Behind a mower's blades, a flap must close the gap between the deck's rear wall and the ground.

- The wall is flat over 341 mm and then bends away at both ends. Its lower edge is 18 mm below the bolt line.
- Four M6 bolts hold the flap, at 42 and 126 mm to each side of the middle. A clamping strip covers 11 mm above and below the bolt line.
- At the lowest cut, level ground is 33 mm below the bolt line, and at the highest 163 mm.
- The flap must yield to humps and stumps in both directions, spring back, and stop small stones and clippings.
- It lives in sun, frost, wet grass and an occasional drip of petrol.
- One per machine, 300 a year, plus spares.

The flap has to bend thousands of times and come back, which steel or a stiff plastic would not do. EPDM sheet stands sun and frost well. Petrol swells it, but an occasional drip dries off, and the flap is a wearing part.

It is 5 mm thick, heavy enough to hang straight and stop small stones. It is 336 mm wide, which keeps it 2.5 mm short of each bend so that it lies flat. From the bolt line it reaches 12 mm up, just past the clamping strip, and 32 mm down. That leaves 14 mm of rubber below the steel, and 1 mm over level ground at the lowest cut. There are no slits, since stones would find them.

The flap closes the gap only at the lowest cut. At the highest it hangs 131 mm over the ground, and stones can fly out under it. A flap 131 mm longer would reach the ground there, but in reverse at a low cut it would fold in under the blades. So the length stays, and a second flap, on the frame, has to close the rest. It can't hang on the cross tube, whose underside is 240 mm over the ground: it would be 235 mm long, and in reverse at the highest cut it could be pushed over 70 mm in under the blades.

The frame's designer is therefore asked for a 3 mm steel plate, 584 mm wide and 160 mm high, welded under the rear box's floor and between the side plates, with its rear face 36 mm behind that of the cross tube. Its lower 110 mm, which hang below the side plates, are 600 mm wide, so that only 10 mm stays open to each track there too. It ends 140 mm over the ground at every cut, 2 mm higher than the deck's runners at the highest. On its rear face hangs a flap of the same 5 mm EPDM, clamped like this one and 600 mm wide, which leaves 10 mm to each track. It reaches 135 mm below the plate, to 5 mm over level ground. From the plate it is at least 105 mm to the deck's rear wall and 40 mm more to the blades, 145 mm in all, so the rubber ends at least 10 mm short of them when it folds forward.

Under the rear curve of each track a wedge up to 40 mm high stays open to the side, and so does a narrower one up to 50 mm high above the track, just in front of the plate. A stone can still fly out at both. The lid's designer is asked for a label at the rear that forbids anyone to stand behind or beside the mower while the blades turn. The mower must not be sold before it has the plate with its flap, and the label.

The outline is a plain rectangle with 3 mm corners and four 6.6 mm holes, so a steel-rule die cuts it in one stroke.

The part in CadQuery (millimetres):

```python
"""Rear curtain."""

import cadquery as cq

CLEAR = {3: 3.4, 4: 4.5, 5: 5.5, 6: 6.6, 8: 9, 10: 11, 12: 13.5}  # clearance holes, ISO 273
CURTAIN = 5
CURTAIN_Z = (-120, -76)
CURTAIN_BOLT_Z = -88
REAR_CURTAIN = (336, 4)


def curtain_bolts(width, count):
    return [(k + 0.5) * width / count - width / 2 for k in range(count)]


def curtain(width, bolts):
    """Rubber, hanging below the steel; its bolts lie on y = 0."""
    return (
        cq.Workplane("XY")
        .center(0, sum(CURTAIN_Z) / 2 - CURTAIN_BOLT_Z)
        .rect(width, CURTAIN_Z[1] - CURTAIN_Z[0])
        .extrude(CURTAIN)
        .edges("|Z")
        .fillet(3)
        .cut(
            cq.Workplane("XY")
            .pushPoints([(x, 0) for x in curtain_bolts(width, bolts)])
            .circle(CLEAR[6] / 2)
            .extrude(CURTAIN)
        )
    )


result = curtain(*REAR_CURTAIN)
```
